- Closes a frame post of a guided vehicle and makes the joint at which the whole deck comes off.
- Datum: the post's axis.
- Below: a square tube 30 × 30, wall 2, closed at its foot. The cap is joined to it for good.
- Above: a 2 mm sheet, then the deck's own foot, 8 thick, with another 30 × 30 tube directly over the post. Both have two 9 mm holes, 38 and 66 from the axis toward the vehicle's middle.
- M8 screws are put in from above. Nothing can be held from below.
- Load: the deck presses straight down. The vehicle, 150 kg, is also lifted by its deck, and a crooked sling may hang it on two posts.
- 200 a year, painted with the frame.

Downward load goes from tube to tube and barely troubles the cap. Lifting sizes it. Two posts share 150 kg, so each pulls with 736 N. If the nearer screw takes it all, its lever to the post's face is 38 - 15 = 23 mm, or 16.9 N m. A section 30 × 8 has 320 mm³, which makes 53 MPa, comfortable for S235.

The same 8 mm gives M8 a full diameter of thread, so the holes are tapped and no nut is needed where nobody can reach.

The plate is laser-cut, 94 long and as wide as the post. It ends flush with the post on one side and runs 13 mm past the farther screw on the other. A 6 mm hole on the axis vents the tube, which would otherwise be sealed during welding.

The part in build123d (millimetres):

```python
"""Post cap."""

from build123d import *

CUT = Mode.SUBTRACT
POST = 30
POST_R = 3
FOOT_L, FOOT_T, FOOT_SCREWS = 94, 8, (-38, -66)


def holes(points, diameter):
    with BuildSketch() as rounds:
        with Locations(*points):
            Circle(diameter / 2)
    return rounds.sketch


def window(x0, x1, y0, y1, radius=0):
    with BuildSketch() as opening:
        with Locations(((x0 + x1) / 2, (y0 + y1) / 2)):
            Rectangle(abs(x1 - x0), abs(y1 - y0))
        if radius:
            fillet(opening.vertices(), radius)
    return opening.sketch


hole = 8

with BuildPart() as plate:
    with BuildSketch():
        add(window(POST / 2 - FOOT_L, POST / 2, -POST / 2, POST / 2, POST_R))
        add(holes([(x, 0) for x in FOOT_SCREWS], hole), mode=CUT)
        Circle(3, mode=CUT)  # vents the post
    extrude(amount=FOOT_T)

result = plate.part
```
